Design the front housing for a robot's touch screen, 600 a year for several years.

Datum: middle of the front face, x to the right as the user sees it, y up, z toward the user.

- Screen: black frame of 185 x 116 x 1.5 mm, corners of 4 mm, centred at y = -8, to lie flush. Its body behind the frame is 172 x 108 mm, 7 mm deep.
- Back plate: 206.2 x 176.2 mm with corners of 17.1 mm, from z = -42 to -44, to sit inside the housing. M4 screws come through it at (±88, ±76) into 25 mm pillars.
- Top wall: a stop button at x = -45 and a power button at x = 45, both with 16 mm threads, 23 mm behind the face. The stop button is struck hard and twisted free; its key is 1.5 mm wide.

Users may push the screen with 100 N. Indoor use, white, and nice to touch.

Recess, bosses and ribs in one visible shell call for moulding, and several years at 600 carry a simple two-plate tool. ABS is tough and comes out white without paint.

The shell is 212 x 182 mm at the rim, with 2.5 mm walls and 1.5 degrees of draft toward the face. The screen's frame lies in a recess 1.5 mm deep with 0.8 mm of play. The wall steps back behind it, so it stays 2.5 mm thick, and the frame bears on this ledge round a 174 x 110 mm opening.

Four bosses of 10 mm end at z = -17, where the 25 mm pillars meet them. Brass inserts take their threads, since threads in ABS would strip sooner. The bosses' own walls are 2.9 mm thick at the foot, where 60% of the front wall allows 1.5 mm, so on a plain wall they would leave clear sink marks on the white face. A groove round each foot, 1.5 mm wide and 0.75 mm deep, and a bore that goes equally deep leave 1.75 mm of front wall there. The joint is then 3.0 mm at its thickest instead of 3.5 mm. That is still more than the 2.5 mm wall, so some sink remains, and the face gets a fine spark-eroded grain to hide it.

Two ribs flank the stop button and carry the blow. Their roots are 1.5 mm, 60% of the wall, to avoid sink marks. The button holes lie across the mould's pull, so they are drilled afterwards, which saves side cores. A broached notch for the key stops the button turning.

The model, in FreeCAD:

```python
"""Head shell. Its face gets a fine spark-eroded grain."""

import math
import FreeCAD as App
import Part
from FreeCAD import Vector

HEAD_W, HEAD_H, HEAD_D, HEAD_R, HEAD_EDGE_R = 212, 182, 44, 20, 4
HEAD_WALL = 2.5
HEAD_DRAFT = 1.5
ROOT_R = 0.8
HEAD_PLATE_T = 2
RIM_GAP = 0.5
SCREEN, SCREEN_R, SCREEN_T, SCREEN_V = (185, 116), 4, 1.5, -8
LCD_BODY = (172, 108)
BOSSES, BOSS_D, INSERT_D, INSERT_L, HEAD_PILLAR_L = (176, 152), 10, 5, 8, 25
GROOVE_W, GROOVE_H = 1.5, 0.75  # round each boss's foot, against sink marks
BUTTON_X, BUTTON_DEPTH, BUTTON_HOLE_D = 45, 23, 16.25
STOP_KEY = (1.7, 9.8)  # IEC 60947-5-1 key recess: its width, and its reach from the middle
RIB_X, RIB_ROOT, RIB_TIP, RIB_L = 16, (1.5, 11), (0.85, 5.5), 36  # beside the stop button
RIM_Z = RIM_GAP - HEAD_D
BOSS_Z = HEAD_PLATE_T + HEAD_PILLAR_L - HEAD_D
SIDES = (1, -1)


def grid(size, x=0, y=0):
    """The four corners of a hole pattern about (x, y)."""
    return [(x + i * size[0] / 2, y + j * size[1] / 2) for i in SIDES for j in SIDES]


def rounded_rectangle(width, height, radius, z, y=0):
    """A level wire with rounded corners, centred on (0, y, z)."""
    i, j = width / 2 - radius, height / 2 - radius
    centres = [(i, j), (-i, j), (-i, -j), (i, -j)]
    arcs = [
        Part.makeCircle(radius, Vector(cx, y + cy, z), Vector(0, 0, 1), 90 * n, 90 * n + 90)
        for n, (cx, cy) in enumerate(centres)
    ]
    edges = []
    for n, arc in enumerate(arcs):
        following = arcs[(n + 1) % 4]
        edges += [arc, Part.makeLine(arc.Vertexes[-1].Point, following.Vertexes[0].Point)]
    return Part.Wire(edges)


def edges_at(shape, z):
    """The edges that lie level at height z."""
    return [e for e in shape.Edges if all(abs(v.Z - z) < 0.01 for v in e.Vertexes)]


HEAD_TOP = App.Placement(
    Vector(0, HEAD_H / 2, RIM_Z), App.Rotation(Vector(1, 0, 0), HEAD_DRAFT - 90)
) * App.Placement(Vector(0, BUTTON_DEPTH + RIM_Z, 0), App.Rotation())


def head_form(inset=0):
    """The head's outside, or with an inset the room in it. Its face is z = 0, and it opens to -z."""
    width, height, radius = HEAD_W - 2 * inset, HEAD_H - 2 * inset, HEAD_R - inset
    lean = (-RIM_Z - inset) * math.tan(math.radians(HEAD_DRAFT))
    rim = rounded_rectangle(width, height, radius, RIM_Z)
    top = rounded_rectangle(width - 2 * lean, height - 2 * lean, radius - lean, -inset)
    form = Part.makeLoft([rim, top], True, True)
    return form.makeFillet(HEAD_EDGE_R - inset, edges_at(form, -inset))


def head_moulding():
    """The head's shell as it leaves the mould."""
    boss_l = GROOVE_H - BOSS_Z - HEAD_WALL  # boss and bore reach the groove's floor
    lean = boss_l * math.tan(math.radians(0.5))
    shell = head_form().cut(head_form(HEAD_WALL))

    # ledge under the screen's frame
    ledge_w, ledge_h = SCREEN[0] + 2 * HEAD_WALL, SCREEN[1] + 2 * HEAD_WALL
    outline = rounded_rectangle(ledge_w, ledge_h, SCREEN_R + HEAD_WALL, -HEAD_WALL - SCREEN_T, SCREEN_V)
    shell = shell.fuse(Part.Face(outline).extrude(Vector(0, 0, SCREEN_T))).removeSplitter()
    ledge_root = [
        e for e in edges_at(shell, -HEAD_WALL)
        if abs(e.CenterOfMass.x) < ledge_w / 2 + 0.01
        and abs(e.CenterOfMass.y - SCREEN_V) < ledge_h / 2 + 0.01
    ]
    shell = shell.makeFillet(ROOT_R, ledge_root)

    # each boss fills the middle and leaves the groove
    for x, y in grid(BOSSES):
        shell = shell.cut(Part.makeCylinder(BOSS_D / 2 + lean + GROOVE_W, GROOVE_H, Vector(x, y, -HEAD_WALL)))
    for x, y in grid(BOSSES):
        shell = shell.fuse(Part.makeCone(BOSS_D / 2, BOSS_D / 2 + lean, boss_l, Vector(x, y, BOSS_Z)))
    shell = shell.removeSplitter()
    shell = shell.makeFillet(GROOVE_W / 3, edges_at(shell, BOSS_Z + boss_l))

    outline = rounded_rectangle(
        SCREEN[0] + 2 * ROOT_R, SCREEN[1] + 2 * ROOT_R, SCREEN_R + ROOT_R, -SCREEN_T, SCREEN_V
    )
    shell = shell.cut(Part.Face(outline).extrude(Vector(0, 0, SCREEN_T)))
    shell = shell.makeFillet(ROOT_R, edges_at(shell, -SCREEN_T))
    outline = rounded_rectangle(LCD_BODY[0] + 2, LCD_BODY[1] + 2, 2, -SCREEN_T - HEAD_WALL, SCREEN_V)
    shell = shell.cut(Part.Face(outline).extrude(Vector(0, 0, SCREEN_T + HEAD_WALL)))

    for s in SIDES:  # these ribs carry a blow on the stop button
        sections = []
        for (width, length), depth in ((RIB_ROOT, HEAD_WALL - 0.5), (RIB_TIP, HEAD_WALL + RIB_L)):
            x = s * RIB_X - BUTTON_X
            y = HEAD_H / 2 - 0.7 * HEAD_WALL + (RIM_Z + depth) * math.tan(math.radians(HEAD_DRAFT))
            sections.append(Part.makePolygon([
                Vector(x - width / 2, y - length, -depth),
                Vector(x + width / 2, y - length, -depth),
                Vector(x + width / 2, y, -depth),
                Vector(x - width / 2, y, -depth),
                Vector(x - width / 2, y - length, -depth),
            ]))
        shell = shell.fuse(Part.makeLoft(sections, True))
    shell = shell.removeSplitter()

    for x, y in grid(BOSSES):
        foot = Vector(x, y, BOSS_Z)
        shell = shell.cut(Part.makeCylinder(INSERT_D / 2, INSERT_L + 1, foot))
        shell = shell.cut(Part.makeCone(INSERT_D / 2 - 0.1, INSERT_D / 2 - 0.1 - lean, boss_l, foot))
    return shell


shell = head_moulding()
for s in SIDES:
    hole = Part.makeCylinder(BUTTON_HOLE_D / 2, 4 * HEAD_WALL, Vector(s * BUTTON_X, 0, -2 * HEAD_WALL))
    shell = shell.cut(hole.transformed(HEAD_TOP.toMatrix()))
# keeps the stop button from turning as it is twisted free
key = Part.makeBox(
    STOP_KEY[1], STOP_KEY[0], 4 * HEAD_WALL, Vector(-BUTTON_X, -STOP_KEY[0] / 2, -2 * HEAD_WALL)
)
shell = shell.cut(key.transformed(HEAD_TOP.toMatrix()))

result = shell
Part.show(result)
```
